On the left of a small classroom robot, this piece joins a gear motor to the nose, where a caster may carry the full 5 N of weight 106.5 mm ahead of the wheel axle. Measured forward and up from the axle, and outward from the centre plane, it meets: the motor's face 30.5 mm out, with a 7.2 mm shaft boss and, along a line rising forward at 45°, a 3.8 mm peg at 11.3 mm, M3 screws at 20.6 mm (±8.75 mm across) and a 2 × 5 mm hook at 31.5 mm; the opposite leg on the centre plane, by its M3 threads at (85.2, 15.3) and (95, 5); and a sensor board seated 19.3 mm below the axle, screwed down 112 mm ahead and 16.5 mm out, above a caster whose 4 mm screw heads stand 106.5 mm ahead and 7.5 mm out. It must pass over a servo unit whose top is 16.5 mm up, 51 to 65.5 mm ahead within 14 mm of the centre plane and 36.5 to 74.5 mm ahead from there to 24.1 mm out, and pass the 4.7 mm hexagonal post that carries the unit from above, 59.2 mm ahead and 7.7 mm out. It must also offer a later gripper M3 threads on a face at 44° to the centre plane, at (50, 27) and (71, 26); 3,000 are needed yearly.

One strip of 2 mm 5052-H32 can reach from the motor to the centre plane and the floor end with three bends, so I cut it by laser and fold it. Two knees of 44° bring it inward and straight again, and the slanted part between them is the gripper's mounting face. The third bend makes the foot.

In side view the strip is an arch. Its slanted part crosses the servo unit at least 1.6 mm above the top and passes the post by 2 mm; where the arch dips below 16.5 mm, it runs beside or ahead of the unit. Its narrowest depth is about 17.5 mm. Even with the whole 5 N on this plate and the full lever, 533 N mm over 102 mm³ is only 5 MPa; the thickness serves the threads instead.

A 12 mm hole clears the shaft boss, a 4.2 mm hole locates the peg and a 6 mm square window takes the hook. The leg's screw holes are clear, since the opposite leg holds the thread. The foot has a 4.8 mm hole round a caster screw head, so the caster finds its place. Holes near the bends are drilled after folding. A 5 mm eye in the leg and a second foot hole stay free.

The part in FreeCAD (millimetres):

```python
"""Left side plate, with the axle at x = y = 0: x runs to the rear, y up and z outward from the motor's face, 30.5 mm from the centre plane."""

import math
import FreeCAD as App
import Part
from FreeCAD import Vector

LEFT, RIGHT = -1, 1
SIDES = (LEFT, RIGHT)
SHEET, BEND_R, BEND_K = 2, 2, 0.38
M3 = 3
M3_CLEAR = 3.4
GEARBOX_T = 18.8
MOTOR_HOLE, MOTOR_HOLE_PITCH, PEG_AT, PEG_D, HOOK_AT = 20.6, 17.5, 11.3, 3.8, 31.5
SLOPE = 45
TAB_OUT = 11.7
PLATE_IN = TAB_OUT + GEARBOX_T
LOBE_R, LOBE_HOLE, HOOK_WINDOW = 15, 12, 6
ARCH_TOP, ARCH_UNDER = (-52, -40), (-59, -31)
KNEE_X, KNEE_ANGLE = -43.2, 44
CHEEK_HOLES = ((-52, 27), (-80.5, 26))  # in the flat; they take the gripper's servo brackets
LEG_SCREWS, LEG_EYE, LEG_EYE_D = ((-85.2, 15.3), (-95, 5)), (-102.8, -6.8), 5
FOOT_TOP = -19.3
FOOT_OUT = 21
FOOT_HOLE_Y, FOOT_HOLE_X, FOOT_POCKET = 16.5, (-112, -101), 4.8
CASTER_X = -106.5
CASTER_SCREW_Y = 7.5


def sin(degrees):
    return math.sin(math.radians(degrees))


def cos(degrees):
    return math.cos(math.radians(degrees))


def tan(degrees):
    return math.tan(math.radians(degrees))


class Bend:
    def __init__(self, start, end, angle):
        self.start, self.end, self.angle = start, end, angle


def allowance(angle):
    return math.radians(abs(angle)) * (BEND_R + BEND_K * SHEET)


def setback(angle, radius=BEND_R + SHEET):
    return radius * tan(abs(angle) / 2)


def bend_root(bend):
    """Where the bend begins: x along its line, y into the flange."""
    (x0, y0), (x1, y1) = bend.start, bend.end
    turn = App.Rotation(Vector(0, 0, 1), math.degrees(math.atan2(y1 - y0, x1 - x0)))
    return App.Placement(Vector(x0, y0, 0) + turn.multVec(Vector(0, -allowance(bend.angle) / 2, 0)), turn)


def bend_centre(bend):
    return Vector(0, 0, SHEET + BEND_R if bend.angle > 0 else -BEND_R)


def bend_turn(bend, share=1.0):
    return App.Placement(Vector(0, 0, 0), App.Rotation(Vector(1, 0, 0), bend.angle * share), bend_centre(bend))


def folded_place(bends, point):
    """How the flat moves at a point of its underside once the bends, listed from the base outward, are made."""
    place = App.Placement()
    for bend in bends:
        root = bend_root(bend)
        local = root.inverse().multVec(point)
        if local.y > allowance(bend.angle) / 2 and 0 <= local.x <= math.dist(bend.start, bend.end):
            back = App.Placement(Vector(0, -allowance(bend.angle), 0), App.Rotation())
            place = place * root * bend_turn(bend) * back * root.inverse()
    return place


def bend_section(a, b, more=0):
    return Part.makePolygon([Vector(a, 0, -more), Vector(b, 0, -more), Vector(b, 0, SHEET + more),
                             Vector(a, 0, SHEET + more), Vector(a, 0, -more)])


def fold(flat, bends):
    """The sheet-metal body of a blank: its flat panels and the rounds between them."""
    solids, zones = [], []
    for bend in bends:
        zone = Part.makePlane(math.dist(bend.start, bend.end), allowance(bend.angle))
        zones.append(zone.transformed(bend_root(bend).toMatrix()))
    for panel in flat.cut(zones).Faces:
        place = folded_place(bends, panel.CenterOfMass)
        solids.append(panel.extrude(Vector(0, 0, SHEET)).transformed(place.toMatrix()))
    for k, (bend, zone) in enumerate(zip(bends, zones)):
        root, width = bend_root(bend), math.dist(bend.start, bend.end)
        corners = [root.inverse().multVec(v.Point) for v in flat.common(zone).Vertexes]
        ends = [sorted(c.x for c in corners if abs(c.y - y) < 1e-4) for y in (0, allowance(bend.angle))]
        (a0, b0), (a1, b1) = ((row[0], row[-1]) for row in ends)
        axis = Vector(math.copysign(1, bend.angle), 0, 0)
        if abs(a0 - a1) + abs(b0 - b1) < 1e-4:
            round_ = Part.Face(bend_section(a0, b0)).revolve(bend_centre(bend), axis, abs(bend.angle))
        else:
            sections = []
            for f in (0, 0.25, 0.5, 0.75, 1):
                section = bend_section(a0 + (a1 - a0) * f, b0 + (b1 - b0) * f, 0.5)
                sections.append(section.transformed(bend_turn(bend, f).toMatrix()))
            edges = Part.makeLoft(sections, True)
            full = Part.Face(bend_section(0, width)).revolve(bend_centre(bend), axis, abs(bend.angle))
            round_ = full.common(edges).Solids[0]
        middle = (Vector(*bend.start, 0) + Vector(*bend.end, 0)) * 0.5
        solids.append(round_.transformed((folded_place(bends[:k], middle) * root).toMatrix()))
    return solids[0].multiFuse(solids[1:], 1e-4).removeSplitter()


def drilled(bends, points):
    """Places on the underside for holes that are drilled after bending."""
    points = [Vector(x, y, 0) for x, y in points]
    return [folded_place(bends, p) * App.Placement(p, App.Rotation()) for p in points]


def on_motor(along, across=0):
    return (-along * cos(SLOPE) + across * sin(SLOPE), along * sin(SLOPE) + across * cos(SLOPE))


MOTOR_SCREWS = [on_motor(MOTOR_HOLE, s * MOTOR_HOLE_PITCH / 2) for s in SIDES]
KNEE_FLAT = KNEE_X + setback(KNEE_ANGLE) - allowance(KNEE_ANGLE) / 2
CHEEK_FLAT = PLATE_IN / sin(KNEE_ANGLE) - setback(KNEE_ANGLE) - setback(KNEE_ANGLE, BEND_R) + allowance(KNEE_ANGLE)
LEG_X = KNEE_X - PLATE_IN / tan(KNEE_ANGLE) - setback(KNEE_ANGLE, BEND_R)
LEG_SHIFT = KNEE_FLAT - CHEEK_FLAT - allowance(KNEE_ANGLE) / 2 - LEG_X
ANKLE = FOOT_TOP + BEND_R


def on_leg(x, z):
    return (x + LEG_SHIFT, z)


def on_foot(x, y):
    return (x + LEG_SHIFT, ANKLE - allowance(90) - (y - SHEET - BEND_R))


def bends_side_plate(side):
    ankle = ANKLE - allowance(90) / 2
    return [Bend((KNEE_FLAT, -40), (KNEE_FLAT, 45), side * KNEE_ANGLE),
            Bend((KNEE_FLAT - CHEEK_FLAT, -40), (KNEE_FLAT - CHEEK_FLAT, 45), -side * KNEE_ANGLE),
            Bend((-104, ankle), (-134, ankle), -side * 90)]


def holes_side_plate(side):
    """Drilled after bending: (place, diameter). The right leg takes the thread of the leg screws."""
    bends = bends_side_plate(side)
    return [*((p, M3) for p in drilled(bends, CHEEK_HOLES)),
            *((p, M3 if side == RIGHT else M3_CLEAR) for p in drilled(bends, [on_leg(*q) for q in LEG_SCREWS])),
            *((p, FOOT_POCKET) for p in drilled(bends, [on_foot(CASTER_X, CASTER_SCREW_Y)]))]


def line(a, b):
    return Part.LineSegment(a, b).toShape()


def arc(a, b, c):
    return Part.Arc(a, b, c).toShape()


def disc(at, diameter):
    return Part.Face(Part.Wire(Part.makeCircle(diameter / 2, Vector(*at, 0))))


def rounded_square(at, size, radius, angle):
    h, m = size / 2, size / 2 - radius
    q = m + radius * cos(45)
    edges = []
    for k in range(4):
        place = App.Placement(Vector(*at, 0), App.Rotation(Vector(0, 0, 1), angle + 90 * k))
        a, b, c, d = [place.multVec(Vector(x, y, 0)) for x, y in ((h, -m), (h, m), (q, q), (m, h))]
        edges += [line(a, b), arc(b, c, d)]
    return Part.Face(Part.Wire(edges))


def blank_side_plate():
    top, under = Vector(*ARCH_TOP, 0), Vector(*ARCH_UNDER, 0)
    top_r, under_r = top.Length + LOBE_R, under.Length - LOBE_R
    toe, heel = (c.x - math.sqrt(r ** 2 - (ANKLE - c.y) ** 2) for c, r in ((top, top_r), (under, under_r)))
    sole = on_foot(0, FOOT_OUT)[1]
    lobe_top, lobe_under = top * (-LOBE_R / top.Length), under * (LOBE_R / under.Length)
    r = 2.5
    m = r * (1 - cos(45))
    toe_top, heel_top = Vector(toe, ANKLE, 0), Vector(heel, ANKLE, 0)
    toe_a, toe_m, toe_b = Vector(toe, sole + r, 0), Vector(toe + m, sole + m, 0), Vector(toe + r, sole, 0)
    heel_a, heel_m, heel_b = Vector(heel - r, sole, 0), Vector(heel - m, sole + m, 0), Vector(heel, sole + r, 0)
    outline = Part.Wire([
        arc(lobe_top, top + Vector(0, top_r, 0), toe_top),
        line(toe_top, toe_a),
        arc(toe_a, toe_m, toe_b),
        line(toe_b, heel_a),
        arc(heel_a, heel_m, heel_b),
        line(heel_b, heel_top),
        arc(heel_top, under + Vector(0, under_r, 0), lobe_under),
        arc(lobe_under, Vector(0, -LOBE_R, 0), lobe_top),
    ])
    openings = [disc((0, 0), LOBE_HOLE),
                disc(on_motor(PEG_AT), PEG_D + 0.4),
                rounded_square(on_motor(HOOK_AT), HOOK_WINDOW, 0.5, -SLOPE),
                *(disc(p, M3_CLEAR) for p in MOTOR_SCREWS),
                *(disc(on_foot(x, FOOT_HOLE_Y), M3_CLEAR) for x in FOOT_HOLE_X),
                disc(on_leg(*LEG_EYE), LEG_EYE_D)]
    return Part.Face(outline).cut(openings).Faces[0]


blank = blank_side_plate()
bends = bends_side_plate(LEFT)
holes = holes_side_plate(LEFT)

body = fold(blank, bends)
drills = [Part.makeCylinder(diameter / 2, SHEET).transformed(place.toMatrix()) for place, diameter in holes]

result = body.cut(drills)
Part.show(result)
```
